This is the face half of a life-size robot's hollow head. Heights are from the floor. It meets the rear half in an upright plane, where the head is 168 mm wide at 1478 mm and 78 mm wide at the neck joint, at 1322. Both halves are joined for good to each other and to a collar inside the neck. A lamp board, 104 mm wide and 44 high, stands at 1452 mm, 48 mm ahead of that plane. It must shine through a dark window in the face, and come out that way for repair. The window is set in silicone on a lip of glass tape, which is bonded behind the opening's edge and reaches 6 mm inside it. The head wears an adult cap of 55 to 60 cm, and its top should stay below 1600 mm. It is seen from close by and wiped daily, and carries no load but the cap. 400 a year.

A smooth shell without load, 400 times a year, suits thermoformed ABS with a 3 mm wall, painted. The joint plane lies on the head's widest line, so the half has no undercut and leaves its mould. It stops 0.09 mm short of the plane, and as much short of the neck joint, which leaves room for the seam.

The face comes 93 mm forward of the joint, and the crown ends at 1560 mm. At the cap's height the whole head is about 168 x 197 mm, or 57 cm round.

The window opening is a shield about 142 mm wide and 105 high, from the brow at 1489 mm to a tip at 1384. The lip narrows it, so the lamp board has only about 1 mm above it and hardly any at its lower corners; it comes out one end first. Fingers reach it from below, where nearly 40 mm stay open. The opening is routed straight from the front after forming, so its edge is true whatever the sheet did in the mould.

CAD program (CadQuery, mm):

```python
"""Head front. z = 0 is the floor and x points forward; the joint plane stands at x = -66.8."""

import math
import cadquery as cq

FIGURE = [
    (10, -262, 262, 262, 2), (60, -266, 266, 266, 2), (150, -269, 269, 269, 2), (300, -255, 253, 259, 2),
    (450, -233, 229, 238, 2), (600, -204, 196, 205, 2), (750, -166, 153, 161, 2), (870, -127, 108, 120, 2),
    (940, -103, 84, 100, 2.1), (990, -94, 74, 93, 2.3), (1040, -98, 72, 97, 2.7), (1110, -124, 79, 113, 3.7),
    (1180, -149, 85, 126, 4.2), (1232, -157, 70, 132, 4.2), (1262, -154, 44, 120, 3.3), (1284, -145, 15, 86, 2.5),
    (1303, -131, -12, 54, 2.1), (1320, -118, -28, 39, 2), (1338, -114, -30, 36, 2), (1351, -118, -20, 39, 2),
    (1365, -128, 0, 47, 2), (1400, -149, 17, 64, 2), (1440, -166, 26, 79, 2), (1478, -171, 26, 84, 2),
    (1512, -161, 15, 76, 2), (1538, -138, -7, 56, 2), (1554, -104, -34, 29, 2), (1560, -72, -62, 5, 2),
]
WAIST_Z = 990
NECK_Z = 1322
HEIGHT = 1560
WALL = 3
SEAM = 0.09
VISOR = [(0, 1481), (25, 1484), (50, 1489), (66, 1483), (71, 1464), (62, 1433), (41, 1402), (18, 1387), (0, 1384)]
ARM_LEAN = 20
SLEEVE_X = -19
SLEEVE_Z = 1145
SHOULDER_Z = 1220
SHOULDER_X = SLEEVE_X - (SHOULDER_Z - SLEEVE_Z) * math.tan(math.radians(ARM_LEAN))
SEAM_TILT = math.degrees(math.atan2(-SHOULDER_X, SHOULDER_Z - WAIST_Z))
HEAD_SEAM_X = (WAIST_Z - NECK_Z) * math.tan(math.radians(SEAM_TILT))  # the shells are formed in halves, which meet on the widest line


def flow(rows):
    """A row for each s from 0 to 1, on curves that pass through the given rows and never overshoot them."""
    steps = [math.dist(a[:-1], b[:-1]) for a, b in zip(rows, rows[1:])]
    rates = [[(v - u) / h for u, v in zip(a, b)] for a, b, h in zip(rows, rows[1:], steps)]
    means = [[2 * p * q / (p + q) if p * q > 0 else 0 for p, q in zip(a, b)] for a, b in zip(rates, rates[1:])]
    slopes, whole = [rates[0], *means, rates[-1]], sum(steps)

    def row(s):
        s, k = s * whole, 0
        while k < len(steps) - 1 and s > steps[k]:
            s, k = s - steps[k], k + 1
        t, h = s / steps[k], steps[k]
        return [(1 + 2 * t) * (1 - t) ** 2 * a + t * (1 - t) ** 2 * h * p + t * t * (3 - 2 * t) * b + t * t * (t - 1) * h * q
                for a, b, p, q in zip(rows[k], rows[k + 1], slopes[k], slopes[k + 1])]
    return row


def oval(turn, fullness):
    """Flatter than an ellipse where a half shell's crown lies, and round at the seam, so that it leaves its tool."""
    across = math.sin(turn)
    return math.copysign(math.sqrt(1 - abs(across) ** fullness), math.cos(turn)), across


def solve(rising, value, low=0.0, high=1.0):
    """Where a rising function takes a value."""
    for _ in range(40):
        middle = (low + high) / 2
        low, high = (middle, high) if rising(middle) < value else (low, middle)
    return low


def seam_x(z):
    """The widest line: upright on skirt and head, leaning back through the shoulders between them."""
    return max(HEAD_SEAM_X, min(0, (WAIST_Z - z) * math.tan(math.radians(SEAM_TILT))))


def trunk(rows):
    """The surface through level sections, as a point for each s along it and each turn round it."""
    row = flow(rows)

    def point(s, turn):
        z, back, front, half, fullness = row(s)
        u, v = oval(turn, fullness)
        seam = seam_x(z)
        return cq.Vector(seam + u * (front - seam if u > 0 else seam - back), v * half, z)
    return point


figure = trunk(FIGURE)


def outward(surface, s, turn, step=0.002):
    round_it = surface(s, turn + 0.01) - surface(s, turn - 0.01)
    return round_it.cross(surface(s + step, turn) - surface(s - step, turn)).normalized()


def lofted(surface, inset=0.0, start=0.0, end=1.0, sections=36, around=36):
    """The solid that lies an even distance inside a surface."""
    rings = []
    for i in range(sections):
        s = start + (end - start) * i / (sections - 1)
        turns = [2 * math.pi * k / around + 2.1 for k in range(around)]
        ring = [surface(s, t) - outward(surface, s, t, (end - start) / sections / 4) * inset for t in turns]
        if i in (0, sections - 1):
            across = (surface(s, 0) - surface(s, math.pi)).cross(surface(s, math.pi / 2) - surface(s, -math.pi / 2))
            flat = cq.Plane(origin=sum(ring, cq.Vector()) * (1 / around), normal=across)
            ring = [p.projectToPlane(flat) for p in ring]
        edge = cq.Edge.makeSpline(ring, periodic=True, parameters=list(range(around + 1)))
        rings.append(cq.Wire.assembleEdges([edge]))
    return cq.Solid.makeLoft(rings)


def level(z):
    return solve(lambda s: figure(s, 0).z, z)


def figure_between(low, high, inset=0.0):
    """The figure, reaching a little past two heights."""
    return cq.Workplane(obj=lofted(figure, inset, level(low - 16), level(high + 16), sections=64))


def slab(low, high, back=-400, front=400, right=-400, left=400):
    return cq.Workplane(origin=(back, right, low)).box(front - back, left - right, high - low, centered=False)


def visor_outline():
    """Evenly spaced points round the visor, in y and z."""
    points = VISOR + [(-y, z) for y, z in VISOR[-2:0:-1]]
    edge = cq.Edge.makeSpline([cq.Vector(y, z, 0) for y, z in points], periodic=True)
    return [(p.x, p.y) for p in edge.positions([k / 48 for k in range(48)])]


visor = (
    cq.Workplane("YZ", origin=(HEAD_SEAM_X, 0, 0))
    .spline(visor_outline(), periodic=True, makeWire=True)
    .extrude(200)
)

result = (
    figure_between(NECK_Z, HEIGHT)
    .intersect(slab(NECK_Z + SEAM, HEIGHT + 10, back=HEAD_SEAM_X + SEAM))
    .cut(figure_between(NECK_Z, HEIGHT, WALL))
    .cut(visor)
)
```
